Servo motors drive a robot's arm reducers through this gear. Distances run from the motor's flange along its shaft.

- Motor shaft: Ø42, ending at 80 mm, with a 12 × 8 × 45 key that starts 11 mm from the end, and an M10 thread in the end.
- It drives three spur gears at once: module 2, 72 teeth, 20 mm wide, from 108 to 128 mm, at 90 mm centres.
- A 60 × 80 × 8 lip seal runs on it between 24 and 32 mm, and must pass over the teeth when the motor is fitted.
- Torque: 51 N·m without end, 117 N·m at peak, both ways. Speed: 2,810 rpm.
- Runs in grease. 400 a year.

Centres of 90 mm with 72-tooth gears leave 18 teeth. At peak, 117 N·m on an 18 mm pitch radius is 6.5 kN, shared by three gears. Each tooth then bends with 2,170 / (20 × 2 × 0.31) = 175 MPa, which suits case-hardened 16MnCr5. The teeth are 24 mm wide, 2 mm over the mating gears at each end.

The gear is too small to bore for a 42 mm shaft, so it stands ahead of the shaft on a 30 mm neck. That is thinner than the 31 mm tooth root, and the hob runs out over it.

The hub is 60 mm across to suit the seal, and is ground there. A cone leads up to it, so the seal's lip is not cut on the way in. The keyway is broached stroke by stroke into a relief groove, 4 mm wide and 51 mm across. The keyway's corners reach 50.1 mm, so in a groove of 49 mm, which clears only the middle of its floor, the tool's corners would end in solid steel. The groove leaves a 4.5 mm wall under the hub. An M10 screw from the toothed end, with its head sunk, holds the pinion on.

The model, in FreeCAD:

```python
"""Arm pinion. z runs from the toothed end, 130 mm out from the motor's flange, back toward the flange."""

import math
import FreeCAD as App
import Part
from FreeCAD import Vector


def polar(radius, angle):
    return Vector(radius * math.cos(math.radians(angle)), radius * math.sin(math.radians(angle)), 0)


LEAD_IN = 1  # chamfer on seats, spigots and shaft ends
CLEARANCE = {3: 3.4, 4: 4.5, 5: 5.5, 6: 6.6, 8: 9, 10: 11, 12: 13.5, 16: 17.5, 20: 22}
HEAD = {3: 5.5, 4: 7, 5: 8.5, 6: 10, 8: 13, 10: 16, 12: 18, 16: 24, 20: 30}  # ISO 4762
MAIN_MOTOR = dict(shaft=(42, 80), end_screw=(10, 60), key=(12, 8, 45), key_depth=5)
KEY_START = 11
KEY_RELIEF = 4
ARM_PINION = dict(motor=MAIN_MOTOR, module=2, teeth=18, face=24, neck=(30, 44), floor=50, hub=60, length=107)
BACKLASH = 0.12


def rod(d, z0, z1):
    return Part.makeCylinder(d / 2, z1 - z0, Vector(0, 0, z0))


def gear_outline(module, teeth):
    """Involute teeth, 20 degrees, with a tooth on +x."""
    pitch_r = module * teeth / 2
    base, root, tip = pitch_r * math.cos(math.radians(20)), pitch_r - 1.25 * module, pitch_r + module

    def involute(r):
        return math.tan(math.acos(base / r)) - math.acos(base / r)

    def half(r):
        return math.degrees((math.pi * module / 2 - BACKLASH) / 2 / pitch_r + involute(pitch_r) - involute(max(r, base)))

    def flank(middle, side):
        """From the root to the tip."""
        lines = []
        if root < base:
            lines.append(Part.LineSegment(polar(root, middle + side * half(root)), polar(base, middle + side * half(base))).toShape())
        curve = Part.BSplineCurve()
        curve.interpolate([polar(r, middle + side * half(r)) for r in radii])
        return lines + [curve.toShape()]

    radii = [max(root, base) + (tip - max(root, base)) * share for share in (0, 0.15, 0.4, 0.7, 1)]
    edges = []
    for k in range(teeth):
        middle, step = 360 * k / teeth, 360 / teeth
        edges += flank(middle, -1)
        edges.append(Part.Arc(*(polar(tip, middle + side * half(tip)) for side in (-1, 0, 1))).toShape())
        edges += flank(middle, 1)[::-1]
        edges.append(Part.Arc(*(polar(root, middle + a) for a in (half(root), step / 2, step - half(root)))).toShape())
    return Part.Face(Part.Wire(edges))


def make_ring(outside, inside):
    points = [Vector(r, 0, z) for r, z in outside + inside[::-1]]
    section = Part.Face(Part.makePolygon(points + points[:1]))
    return section.revolve(Vector(0, 0, 0), Vector(0, 0, 1), 360)


def pinion_profiles(p):
    """From the hub's mouth to the toothed end at z = 0."""
    motor, floor, length, face = p["motor"], p["floor"], p["length"], p["face"]
    tip, hub, bore, screw = p["module"] * (p["teeth"] + 2) / 2, p["hub"] / 2, motor["shaft"][0] / 2, motor["end_screw"][0]
    neck, neck_end = p["neck"][0] / 2, p["neck"][1]
    # Teeth that lie below the hub have a cone behind them: the hob runs out over it, and it leads the seal on
    shoulder = [(hub, floor + 4), (hub - 1.5, floor), (max(bore + 1.5, tip), neck_end)] if tip < hub else [(hub, neck_end)]
    outside = [(hub - 0.5, length), (hub, length - 0.5), *shoulder, (neck, neck_end), (neck, face), (tip, face), (tip, LEAD_IN), (tip - LEAD_IN, 0)]
    hole, head = CLEARANCE[screw] / 2, HEAD[screw] / 2 + 0.5
    return outside, [(bore + 0.5, length), (bore, length - 0.5), (bore, floor), (hole, floor), (hole, screw), (head, screw), (head, 0)]


def key_top(motor):
    return motor["shaft"][0] / 2 + motor["key"][1] - motor["key_depth"] + 0.3


def key_relief(p):
    """Diameter and ends of the groove into which the keyway's tool runs out, corners and all."""
    end = p["floor"] + KEY_START - 1
    return math.ceil(2 * math.hypot(key_top(p["motor"]), p["motor"]["key"][0] / 2)), end - KEY_RELIEF, end


p = ARM_PINION

pinion = gear_outline(p["module"], p["teeth"]).extrude(Vector(0, 0, p["face"]))
pinion = pinion.fuse(rod(p["hub"] + 1, p["face"], p["length"])).removeSplitter()
pinion = pinion.common(make_ring(*pinion_profiles(p)))
pinion = pinion.cut(rod(*key_relief(p)))
key_width = p["motor"]["key"][0]
keyway = Part.makeBox(key_top(p["motor"]), key_width, p["length"], Vector(0, -key_width / 2, key_relief(p)[2]))
pinion = pinion.cut(keyway)  # DIN 6885, cut stroke by stroke with a single-tooth broach

result = pinion.removeSplitter()
Part.show(result)
```
